Two of these hold a horizontal air tank off the floor, so the yearly need is 3,000. Keep it cheap: no welding within the part itself.

The datum is the point on the floor straight below the tank's axis, in the middle plane of the support pad. The axis is 258 mm up. The pad is a curved strip with an outer radius of 201 mm about that axis, 45 mm wide along the tank and reaching 42° either side of the bottom. The part will be welded to it. One M12 bolt holds the part down, 57 mm from the datum toward the tank's near end, directly under the axis. The tank's underside is 60 mm above the floor there, and the bolt is tightened in that gap.

Loads are 690 N downward, and 125 Nm about the tank's axis when somebody wrenches a pipe into the tank. It stands indoors, in damp air, and is powder-coated together with the tank after welding.

One plate with one bend gives both a sole and an upright web, so nothing needs welding within the part. I use S235, laser-cut with its bolt hole and folded on the brake.

The sole is 120 mm across the tank. Tipping about its edge, 125 Nm pulls the bolt with 125 / 0.06 = 2.1 kN. At a lever of 57 mm, 8 mm plate sees 2,083 × 57 / 1,280 = 93 MPa. In 6 mm it would be 165 MPa, more than yield over 1.5.

The inside bend radius is 10 mm, 1.25 times the thickness, so that the plate doesn't crack. The 14 mm hole lies well clear of the bend, with its centre 15 mm from the sole's free edge, and the sole leaves 52 mm under the tank for the bolt and spanner.

The web rises straight to 30 mm, then flares to cradle the pad at 201 mm radius. It spans 78°, which leaves about 10 mm of pad at each end for the weld.

CAD program (OpenSCAD, mm):

```openscad
// Foot. The web's outer face is on x = 0, so the brief's datum is at x = PLATE / 2; +x points to the tank's near end.

$fn = 96;

TANK_D = 396;
AXIS_HEIGHT = 258;
OUTER_R = TANK_D / 2;
PAD_THICK = 3;
PAD_R = OUTER_R + PAD_THICK;
PLATE = 8;
BEND_R = 10;  // opened out so that the plate doesn't crack
SOLE_WIDTH = 76;
SOLE_LENGTH = 120;
WEB_STRAIGHT = 30;
WEB_WRAP = 78;
WEB_TIP = 8;
BOLT_HOLE = 14;
BOLT_EDGE = 15;
eps = 0.01;

function arc(c, r, from, to, steps = 24) =
    [for (i = [0 : steps]) let (a = from + (to - from) * i / steps)
        c + r * [cos(a), sin(a)]];

// The web above its straight part, as (y, z): it flares out to cradle the pad.
module web_outline() {
    tip_y = (PAD_R + WEB_TIP) * sin(WEB_WRAP / 2);
    tip_z = AXIS_HEIGHT - (PAD_R + WEB_TIP) * cos(WEB_WRAP / 2);
    difference() {
        polygon([
            [-SOLE_LENGTH / 2, WEB_STRAIGHT - eps],  // runs into the straight part
            [SOLE_LENGTH / 2, WEB_STRAIGHT - eps],
            [SOLE_LENGTH / 2, WEB_STRAIGHT],
            [tip_y, tip_z],
            [0, AXIS_HEIGHT],
            [-tip_y, tip_z],
            [-SOLE_LENGTH / 2, WEB_STRAIGHT]
        ]);
        translate([0, AXIS_HEIGHT])
            circle(PAD_R, $fn = 360);
    }
}

// The bent plate, as (x, z).
module section() {
    bend = [BEND_R + PLATE, BEND_R + PLATE];
    polygon(concat(
        [[SOLE_WIDTH, 0], [SOLE_WIDTH, PLATE]],
        arc(bend, BEND_R, 270, 180),
        [[PLATE, WEB_STRAIGHT], [0, WEB_STRAIGHT]],
        arc(bend, BEND_R + PLATE, 180, 270)
    ));
}

module foot() {
    difference() {
        union() {
            rotate([90, 0, 0])
                linear_extrude(height = SOLE_LENGTH, center = true)
                    section();
            rotate([90, 0, 90])
                linear_extrude(height = PLATE)
                    web_outline();
        }
        translate([SOLE_WIDTH - BOLT_EDGE, 0, -eps])
            cylinder(d = BOLT_HOLE, h = PLATE + 2 * eps);
    }
}

foot();
```
